The last pinion of a 2.26 N m servo is yours. It drives the output wheel: 42 teeth, module 0.4, shift -0.35, 4.4 mm wide, at 11 mm centres. At stall the teeth pass 269 N.

Heights below start at the output wheel's lower face. That wheel ends at 4.4. A separate 49-tooth steel wheel, 2.3 mm wide, brings in 0.74 N m and must be fixed to your part from 4.8 to 7.1. The part turns together with a hardened pin of 1.985 mm, which runs in bushes at both ends. Below, it rests on another gear at -0.1. Above, a bush face at 7.4 limits its rise, and 0.15 mm of float is wanted.

It works in grease at about 200 rpm. 20,000 a year.

Eleven millimetres at module 0.4 gives 55 teeth, so this pinion has 13. A shift of +0.35 thickens their roots. At stall they see 269 / (4.4 x 0.4) x 2.8, about 430 MPa, which calls for case-hardened steel. The blank is turned from bar and hobbed along its whole length.

The same teeth also hold the driving wheel. Over 2.45 mm at one end they are turned down from 6.3 to 5.5 mm across, and the wheel is pressed on up to the shoulder this leaves. No separate key is needed.

The total length of 7.35 mm leaves the 0.15 mm of float. The end stands 0.15 mm beyond the wheel, so the pinion's face, not the wheel's, meets the bush.

The bore is 2.01 mm, which leaves a thin film for retaining compound round the pin. This heavily loaded gear therefore never runs on a bore that hardening has moved. There is 1.2 mm of metal under the tooth roots.

The part in build123d (millimetres):

```python
"""Pinion 3, drawn upside down: z = 0 is its upper end, 7.25 above the output wheel's lower face, and z runs down from there.

The heights named _Z run upward, from a level 4.8 below that face.
"""

import math
from build123d import *

STAGES = [
    (0.3, 10, 47),  # module, pinion's teeth, wheel's teeth; from the motor to the output
    (0.3, 12, 49),
    (0.3, 12, 49),
    (0.4, 13, 42),
]
SHIFT = 0.35  # plus on pinions, minus on wheels
THINNING = [0.03, 0.022, 0.014, 0.014]  # off each tooth of a stage: its centres may close by 0.08, 0.06, 0.04 and 0.04, and by the pins' play too
GEAR_BORE = {1: 2.03, 2: 2.03, 3: 2.01}  # gears 1 and 2 run with 0.045, of which the quench and the wheel's press fit take 0.02 at most
END_FLOAT, GEAR_GAP = 0.15, 0.4  # how far a gear can rise; the gap between two that overlap
WHEEL_1_Z, WHEEL_1_W, WHEEL_2_W, OUTPUT_W, WHEEL_3_W = 1.3, 1.2, 1.4, 4.4, 2.3
WHEEL_2_Z = WHEEL_1_Z + WHEEL_1_W + GEAR_GAP
PINION_3_Z = WHEEL_2_Z + WHEEL_2_W + GEAR_GAP
OUTPUT_WHEEL_Z = PINION_3_Z + 0.1
WHEEL_3_Z = OUTPUT_WHEEL_Z + OUTPUT_W + GEAR_GAP
UPPER_BEARING_Z = WHEEL_3_Z + WHEEL_3_W + GEAR_GAP
UPPER_BUSH_Z = UPPER_BEARING_Z - 0.1
PINIONS_TOP = UPPER_BUSH_Z - END_FLOAT
PINION_3_L, PINION_3_STUB = PINIONS_TOP - PINION_3_Z, PINIONS_TOP - WHEEL_3_Z
STUB_D = {1: 3.9, 2: 3.9, 3: 5.5}


def polar(r, degrees):
    return r * math.cos(math.radians(degrees)), r * math.sin(math.radians(degrees))


def tip_d(module, count, shift):
    return module * (count + 2 + 2 * shift)


def flank(stage, count, shift, tip=None, grow=0.0):
    """Radius and half angle of an involute tooth: at the root, at three places on the flank, the last its tip."""
    module = STAGES[stage][0]
    pitch, pressure = module * count / 2, math.radians(20)
    base = pitch * math.cos(pressure)
    root, top = pitch + module * (shift - 1.25) + grow, (tip or tip_d(module, count, shift)) / 2 + grow
    thick = module * (math.pi / 2 + 2 * shift * math.tan(pressure)) - THINNING[stage] + 2 * grow

    def half(r):
        roll = math.acos(min(base / r, 1))
        return math.degrees(thick / (2 * pitch) + math.tan(pressure) - pressure - math.tan(roll) + roll)

    foot = max(root, base)
    return [(r, half(r)) for r in (root, foot, foot + 0.4 * (top - foot), top)]


def teeth(plane, count, half):
    """A toothed outline from one flank, straight or curved, with a tooth on +x."""
    root, foot, top, step = half[0], half[1], half[-1], 360 / count
    with BuildLine() as tooth:
        for side in (-1, 1):
            points = [polar(r, side * a) for r, a in half]
            if foot[0] > root[0]:
                Line(*points[:2])
            if len(points) > 2:
                ThreePointArc(*points[1:])
        CenterArc((0, 0), top[0], -top[1], 2 * top[1])
        CenterArc((0, 0), root[0], root[1], step - 2 * root[1])
    outline = Face(Wire([edge.rotate(Axis.Z, k * step) for k in range(count) for edge in tooth.edges()]))
    return plane * (outline if outline.normal_at().Z > 0 else -outline)


def pinion_teeth(plane, stage):
    count = STAGES[stage][1]
    return teeth(plane, count, flank(stage, count, SHIFT))


gear = 3
length = PINION_3_L
stub = PINION_3_STUB

module, count, _ = STAGES[gear]
with BuildPart() as pinion:
    extrude(pinion_teeth(Plane.XY, gear), length)
    with BuildSketch():
        Circle(tip_d(module, count, SHIFT))
        Circle(STUB_D[gear] / 2, mode=Mode.SUBTRACT)
    extrude(amount=stub, mode=Mode.SUBTRACT)
    Hole(GEAR_BORE[gear] / 2)

result = pinion.part
```
